A laser cutting head rides up and down on this part. Datum: the plane of the guide blocks' faces (y = 0, front positive), the lift screw's axis (x = 0), the head's lowest screws (z = 0).

1. Four guide blocks at x = ±49, z = 24.5 and 89.5. Each has M4 threads on a 26 x 26 square, 5 deep.
2. Nut housing in the same plane: M5 threads at x = ±18, z = 31 and 59.
3. Head, on the front: six M5 screws at x = ±37.5, z = 0, 25, 50. Its flat plate spans x = ±45, z = -6.5 to 56.5.
4. Cable arm, on the front: two M6 screws at x = 0, z = 92.5 and 112.5.
5. Room: x = ±76. At the bottom of travel a guard lies at z = -14.5. Fixed drive parts pass 10 mm behind y = 0.
6. Moving mass is 6 kg at 0.5 g; keep it light.
7. 120 a year.

The blocks and the nut housing have their threads in the plane y = 0, so their screws go in from the front, where the head's plate covers some of them.

I mill a 138 x 131 x 12 mm plate from 6061-T6 and anodise it. It weighs 0.6 kg, a tenth of the moving mass. At the lowest position it stays 5 mm above the guard.

Sixteen M4 block screws are sunk 4.3 mm and four M5 nut screws 5.2 mm, so their heads lie just below the surface. This leaves 7.7 and 6.8 mm of metal beneath them.

The head's six M5 threads and the arm's two M6 threads go through the full 12 mm, two diameters or more. The head can then be changed from the front without touching the guides or the nut.

The model, in CadQuery:

```python
"""Z slide, drawn at its height and depth in the machine: the brief's datum lies at (0, 37, 750.5), and the front looks toward -Y."""

import cadquery as cq

CLEARANCE = {4: 4.5, 5: 5.5}
COUNTERBORE = {4: 8, 5: 9.5}
PLATE_R = 3
Z_RANGE = (-90, 10)
SLAT_TOP = 540
RAIL_20_TOP = 30
RAIL_15_HOLES = (26, 26)
CAP_T = 8
# 16 x 10 screw
BUFFER_L = 6
NUT_L = 47
HOUSING_HOLES = (28, 36)
DROP = 32
HEIGHT = 31
BEAM_Y = (140, 248)
Z_FLOOR = 10
Z_SHOULDER = 843
Z_RAIL_X = 49
Z_BLOCKS = (775, 840)
Z_FLOOR_Y = BEAM_Y[0] - RAIL_20_TOP - Z_FLOOR
Z_SCREW_Y = Z_FLOOR_Y - HEIGHT
SLIDE_BACK, SLIDE_T, SLIDE_W, SLIDE_Z = Z_SCREW_Y - DROP, 12, 138, (741, 872)
SLIDE_FACE = SLIDE_BACK - SLIDE_T
HEAD_HOLES_X = 37.5
HEAD_HOLES_Z = (120.5, 145.5, 170.5)
NOZZLE_Z = SLAT_TOP - Z_RANGE[0]  # the lower buffer keeps it out of the slats
SLIDE_GRIP = {4: 7.7, 5: 6.8}


def both(half, middle=0):
    return middle - half, middle + half


# Hole places on the front face, as (x, z)
NUT_Z = Z_SHOULDER - CAP_T - BUFFER_L - Z_RANGE[1] - NUT_L / 2
ARM_BOLTS = [(0, z) for z in (843, 863)]
HEAD_BOLTS = [(x, NOZZLE_Z + z) for x in both(HEAD_HOLES_X) for z in HEAD_HOLES_Z]
SLIDE_BLOCK_BOLTS = [
    (x, z)
    for rail_x in both(Z_RAIL_X)
    for block_z in Z_BLOCKS
    for x in both(RAIL_15_HOLES[1] / 2, rail_x)
    for z in both(RAIL_15_HOLES[0] / 2, block_z)
]
Z_NUT_BOLTS = [(x, z) for x in both(HOUSING_HOLES[1] / 2) for z in both(HOUSING_HOLES[0] / 2, NUT_Z)]

slide = (
    cq.Workplane("XY", origin=(-SLIDE_W / 2, SLIDE_FACE, SLIDE_Z[0]))
    .box(SLIDE_W, SLIDE_T, SLIDE_Z[1] - SLIDE_Z[0], centered=False)
    .edges("|Y")
    .fillet(PLATE_R)
    .faces("<Y")
    .workplane(origin=(0, SLIDE_FACE, 0))
    .pushPoints(SLIDE_BLOCK_BOLTS)
    .cboreHole(CLEARANCE[4], COUNTERBORE[4], SLIDE_T - SLIDE_GRIP[4])
    .pushPoints(Z_NUT_BOLTS)
    .cboreHole(CLEARANCE[5], COUNTERBORE[5], SLIDE_T - SLIDE_GRIP[5])
    .pushPoints(HEAD_BOLTS)
    .hole(5)  # the head's pattern of 75 x 50
    .pushPoints(ARM_BOLTS)
    .hole(6)
)

result = slide
```
